- Lifts a quadcopter of about 85 g together with three others; turns anticlockwise seen from above. 50,000 a year.
- Datum: the motor's flat seat, 8 mm across, on the shaft axis.
- A 1.5 mm shaft stands 3.8 mm above the seat and must centre the propeller.
- Two M2 threads, 2.5 mm either side of the axis, are 2 mm deep. The winding begins 2.3 mm below the seat. The screws are M2 x 6.
- Nothing else comes within 26 mm of the axis at blade height; the next motor is 62.2 mm away.
- Thrust 0.21 N in hover and about 0.83 N at full throttle, near 34,000 rpm. Motor torque peaks at 8.9 mN m.
- It will hit walls and furniture, and the owner changes it at home.

Crashes call for a blade that bends before it breaks, so it is moulded in polycarbonate. Spin is no threat: ρv²/2 with a tip speed of 90 m/s is about 5 MPa.

Three blades on a 50.8 mm disc stay inside the 26 mm radius. The leading side stands higher, with a pitch of about 40 mm over the outer blade and a strongly cambered section. The sections are about 1.15 mm thick in the middle, so that the plastic fills the blade, and thin toward rounded edges.

The hub is 4.2 high. A 6 mm screw then goes 1.8 into the motor and stops 0.5 short of the winding. The 1.49 bore is a push fit on the shaft, and the screws carry the torque, 1.8 N each.

The gate lies at the bore's lower mouth. A 2.4 mm countersink keeps it off the seating face, so the hub sits flat, and leads the shaft in. Two pockets from below core out the thick hub.

CAD program (CadQuery, mm):

```python
"""Propeller CCW."""

import cadquery as cq

DRAFT = 1
M2_CLEAR = 2.2
SHAFT_D = 1.5
PROP_D, BLADES = 50.8, 3
HUB_D, HUB_H, HUB_R, HUB_SCREW_PITCH = 9.2, 4.2, 0.5, 5  # its height keeps the screws' tips off the winding
HUB_BORE = SHAFT_D - 0.01  # a push fit, which centres it
HUB_SINK_D = 2.4  # this countersink takes the gate off the face that seats on the bell, and leads the shaft in
HUB_POCKET_D, HUB_POCKET_AT, HUB_POCKET_DEPTH = 1.6, 2.7, 2.9  # cored from below
BLADE_HALF = 6.6  # half the width of the twisted sheet that the outline is cut from
BLADE_SECTIONS = (  # radius, heights of trailing side, middle and leading side above the hub's underside, thickness
    (2, 0.8, 2.3, 2.5, 1.3),
    (6, 0.1, 3.0, 3.0, 1.2),
    (10, -0.3, 3.2, 4.3, 1.15),
    (14, -0.5, 3.1, 4.4, 1.15),
    (18, -0.5, 3.0, 4.1, 1.15),
    (22, -0.2, 2.9, 3.6, 1.15),
    (26, 0, 2.9, 3.2, 1.15),
)
BLADE_EDGE, BLADE_RIM_R = 0.7, 0.35
LEADING_EDGE = ((2.8, 3), (6, 4.6), (9, 5.2), (12, 5.45), (16, 5.5), (20, 5.35), (PROP_D / 2, 4.6))
TRAILING_EDGE = ((2.8, -2.9), (6, -4.8), (9, -5.5), (12, -5.7), (16, -5.6), (20, -5.45), (PROP_D / 2, -5.05))
TIP_R = (1, 2)  # leading and trailing corner
HUB_HOLES = [(-HUB_SCREW_PITCH / 2, 0), (HUB_SCREW_PITCH / 2, 0)]
HUB_POCKETS = [(0, -HUB_POCKET_AT), (0, HUB_POCKET_AT)]


def blade_section(radius, trailing, middle, leading, thickness):
    """A cambered section across the blade, thickest in the middle."""
    camber = cq.Edge.makeThreePointArc(
        cq.Vector(-BLADE_HALF, trailing), cq.Vector(0, middle), cq.Vector(BLADE_HALF, leading)
    )
    top, under = [], []
    for t, thick in ((0, BLADE_EDGE), (0.5, thickness), (1, BLADE_EDGE)):
        point = camber.positionAt(t)
        offset = cq.Vector(0, 0, 1).cross(camber.tangentAt(t)) * (thick / 2)
        top.append(point + offset)
        under.append(point - offset)
    return (
        cq.Workplane("YZ", origin=(radius, 0, 0))
        .moveTo(top[0].x, top[0].y)
        .threePointArc(top[1], top[2])
        .lineTo(under[2].x, under[2].y)
        .threePointArc(under[1], under[0])
        .close()
        .val()
    )


def blade_side(points, side, radius):
    """One side of the outline, its rounded tip corner, and the point where that corner meets the tip circle."""
    spline = cq.Edge.makeSpline([cq.Vector(*point) for point in points])
    start, low, high = spline.paramAt(0), spline.paramAt(0.5), spline.paramAt(1)
    for _ in range(50):  # the corner's arc touches both the side and the tip circle
        u = (low + high) / 2
        touch = spline.positionAt(u, mode="parameter")
        inward = cq.Vector(0, 0, -side).cross(spline.tangentAt(u, mode="parameter"))
        center = touch + inward * radius
        if center.Length < PROP_D / 2 - radius:
            low = u
        else:
            high = u
    tip = center.normalized() * (PROP_D / 2)
    middle = center + (touch + tip - center * 2).normalized() * radius
    return spline.trim(start, u), cq.Edge.makeThreePointArc(touch, middle, tip), tip


def blade_outline():
    leading, leading_corner, leading_tip = blade_side(LEADING_EDGE, 1, TIP_R[0])
    trailing, trailing_corner, trailing_tip = blade_side(TRAILING_EDGE, -1, TIP_R[1])
    tip = cq.Edge.makeThreePointArc(trailing_tip, cq.Vector(PROP_D / 2, 0), leading_tip)
    root = cq.Edge.makeLine(leading.startPoint(), trailing.startPoint())
    return cq.Wire.assembleEdges([trailing, trailing_corner, tip, leading_corner, leading, root])


blade = (
    cq.Workplane(obj=cq.Solid.makeLoft([blade_section(*row) for row in BLADE_SECTIONS]))
    .intersect(
        cq.Workplane(obj=cq.Solid.extrudeLinear(blade_outline(), [], cq.Vector(0, 0, 4 * HUB_H)))
        .translate((0, 0, -2 * HUB_H))
    )
    .edges()
    .filter(lambda edge: abs(edge.tangentAt(0.5).z) < 0.8 and edge.Center().x > HUB_D / 2)
    .fillet(BLADE_RIM_R)
)

propeller = (
    cq.Workplane("XY")
    .circle(HUB_D / 2)
    .extrude(HUB_H, taper=DRAFT)
    .faces(">Z")
    .edges()
    .fillet(HUB_R)
)
for i in range(BLADES):
    propeller = propeller.union(blade.rotate((0, 0, 0), (0, 0, 1), i * 360 / BLADES))
propeller = (
    propeller.copyWorkplane(cq.Workplane("YX"))
    .pushPoints([(0, 0)])
    .cskHole(HUB_BORE, HUB_SINK_D, 90)
    .copyWorkplane(cq.Workplane("XY"))
    .pushPoints(HUB_HOLES)
    .circle(M2_CLEAR / 2)
    .cutThruAll()
    .copyWorkplane(cq.Workplane("XY"))
    .pushPoints(HUB_POCKETS)
    .circle(HUB_POCKET_D / 2)
    .cutBlind(HUB_POCKET_DEPTH)
)

result = propeller
```
